**Job:** keep a flat wall off one propeller of a 70 g toy quadcopter that flies into it at 1.5 m/s (0.08 J). Each corner of the craft has one, covering the outward quarter circle.

**Datum:** the rotor's axis; heights from the flat shoulder of the motor pod, on which the part stands.

- The pod's turret rises through it: 10.6 mm in diameter, 3.9 mm high, with cooling slots through its top and side that must stay open.
- One 1.7 mm screw, 9.5 mm from the axis toward the craft's centre.
- Propeller: 32 mm radius. Its lowest edge is at 8.9 mm, a third of the way out; the tips run between 11 and 13 mm.
- Its downwash should meet as little as possible.
- Nothing beyond 50 mm radius.
- Owners replace it after crashes.
- 400,000 a year.

The part has to give and recover, so it is moulded in polypropylene, with round members that part along their centre lines.

A 3 mm arc at 44 mm radius spans 45° to each side. It hangs 6 mm below the shoulder, so that a push on it bends the struts down, away from the blades. From its outer edge a wall has 13.5 mm to go to the blade tips, which is the room the guard has to flex; when the craft leans forward by 20°, 6 mm of it are left, and the wall also pushes the arc down. The struts then take up only about 0.03 J, so at 1.5 m/s the wall still gets to the blades. Lying so low, it stops walls but not an overhanging edge.

Three struts of about 3 mm carry it. The outer two stand at 36°, leaving only 7 mm of arc free at each end, where a wall square to the craft strikes first. The middle one forks above the arc, to hold it at two points with one strut in the wash. All run level and low out to 23 mm, nearly 6 mm under the blades' lowest edge, and fall beyond.

An 18 mm collar fits the turret with about 0.15 mm of play all round. It is only 2 mm high, so the cooling slots stay open above it. It takes the side load, and the pod's shoulder takes the tipping: the wall pushes 7 mm below the collar's middle, and 18 mm once the struts have sagged, which presses the collar's outer side onto the shoulder. The screw, 16 mm further in, then holds against only 20 N, so one of 8 mm is enough. Its tab is as high as the collar, to give its head a flat seat.

An arc just below the height of the tips would fail. At 40.5 mm radius it would have 7.6 mm to flex, and stopping the craft within them takes a push that rises to 21 N; struts of 1.6 mm, bent upward by an 8.4 mm lever, would reach only about 2 N there and take up 0.01 J, so the wall would get to the blades. Struts of 3 mm would be strong enough, but the push would bend the low collar up too, even one 21 mm across, and lift the struts by over 10 mm under the blade tips, where 7 mm are free.

With the arc hung low, the 3 mm struts stop a level craft within about 7 mm, at a push of about 18 N. The arc sinks by about 11 mm meanwhile, which lengthens the push's lever; at that lever the struts bear 22 N. Struts of 1.6 mm would give only about 2 N even here, and take up only 0.02 J before the wall got to the blades. The arc is as thick as the struts, to share the push among them. The collar bears 19 N at the same lever, which is only just enough; one of 14 mm, with a ring only 1.5 mm wide, would yield at 8 N.

The price is weight and wash: the part weighs 1.6 g, about 1 g more than with 1.6 mm struts and the small collar, and the struts shade 6% of the propeller's disc instead of 4%.

CAD program (build123d, mm):

```python
"""Guard, about the rotor's axis, with x outward along the arm. z = 0 lies 3.6 mm (POD_TOP) below the shoulder that the part stands on."""

import math
from build123d import *

REACH = 65  # from the centre to a motor shaft
POD_TOP = 3.6
TURRET_R = 5.3
BODY_CLEAR = 1.9
GUARD_SCREW_R = 55.5
GUARD_R, GUARD_Z, GUARD_SPAN, GUARD_D = 44, -2.4, 45, 3  # the arc hangs below the collar: a push on it bends the struts away from the blades
STRUT_D, STRUT_Z, STRUT_FLAT, STRUT_KNEE, STRUT_ANGLE, FORK_ANGLE = 3, 5.25, 23, (39, 2.3), 36, 11
COLLAR_R, COLLAR_H, TAB_H = 9, 2, 2  # the screw's head lies on collar and tab, which are equally high


def polar(r, angle, z=0.0):
    return Vector(r * math.cos(math.radians(angle)), r * math.sin(math.radians(angle)), z)


def post(d, tip, root, at=(0, 0), draft=0.6):
    """A round boss or core pin, d across at its tip, that widens toward its root."""
    length = abs(root - tip)
    return Solid.make_cone(d / 2, d / 2 + length * math.tan(math.radians(draft)), length, Plane((*at, tip), z_dir=(0, 0, root - tip)))


def rod(edges, d):
    path = Wire(edges)
    return Solid.sweep(Face(Wire.make_circle(d / 2, Plane(path @ 0, z_dir=path % 0))), path)


def strut_line():
    """The centre line of a guard's strut in the XZ plane: level from well inside the collar, a long bend, a short drop to the arc."""
    flat = Edge.make_line((COLLAR_R - 2, 0, STRUT_Z), (STRUT_FLAT, 0, STRUT_Z))
    bend = Edge.make_tangent_arc(flat @ 1, flat % 1, (STRUT_KNEE[0], 0, STRUT_KNEE[1]))
    return [flat, bend, Edge.make_tangent_arc(bend @ 1, bend % 1, (GUARD_R - GUARD_D / 2 + 0.05, 0, GUARD_Z))]


def bow(r, z, angle):
    return Edge.make_three_point_arc(*(polar(r, a, z) for a in (-angle, 0, angle)))


line = strut_line()
tab = GUARD_SCREW_R - REACH
with BuildPart() as guard:
    # Collar round the turret, and the tab that a screw holds on the arm
    with BuildSketch(Plane.XY.offset(POD_TOP)) as collar:
        Circle(COLLAR_R)
    extrude(collar.sketch, amount=COLLAR_H, taper=3)
    with BuildSketch(Plane.XY.offset(POD_TOP)) as lug:
        SlotCenterPoint((tab + 2, 0), (tab, 0), 4.6)
    extrude(lug.sketch, amount=TAB_H)
    add(post(2 * TURRET_R + 0.25, POD_TOP + COLLAR_H + 1, POD_TOP - 1), mode=Mode.SUBTRACT)
    add(post(BODY_CLEAR, POD_TOP + TAB_H + 1, POD_TOP - 1, (tab, 0), 0.3), mode=Mode.SUBTRACT)
    with Locations(Rot(Z=-STRUT_ANGLE), Rot(Z=STRUT_ANGLE)):
        add(rod(line, STRUT_D))
    # The middle strut forks above the arc
    add(rod(line[:2], STRUT_D - 0.1))
    add(rod([bow(*STRUT_KNEE, FORK_ANGLE)], STRUT_D + 0.05))
    with Locations(Rot(Z=-FORK_ANGLE), Rot(Z=FORK_ANGLE)):
        add(rod(line[2:], STRUT_D - 0.2))
        with Locations(line[2] @ 0):
            Sphere(STRUT_D / 2 + 0.12)
    add(rod([bow(GUARD_R, GUARD_Z, GUARD_SPAN)], GUARD_D))
    with Locations(*[Rot(Z=way * angle) * Pos(line[2] @ 1) for angle in (STRUT_ANGLE, FORK_ANGLE) for way in (-1, 1)]):
        Sphere(STRUT_D / 2 + 0.07)
    with Locations(*[polar(GUARD_R, a, GUARD_Z) for a in (-GUARD_SPAN, GUARD_SPAN)]):
        Sphere(GUARD_D / 2 + 0.15)

result = guard.part
```
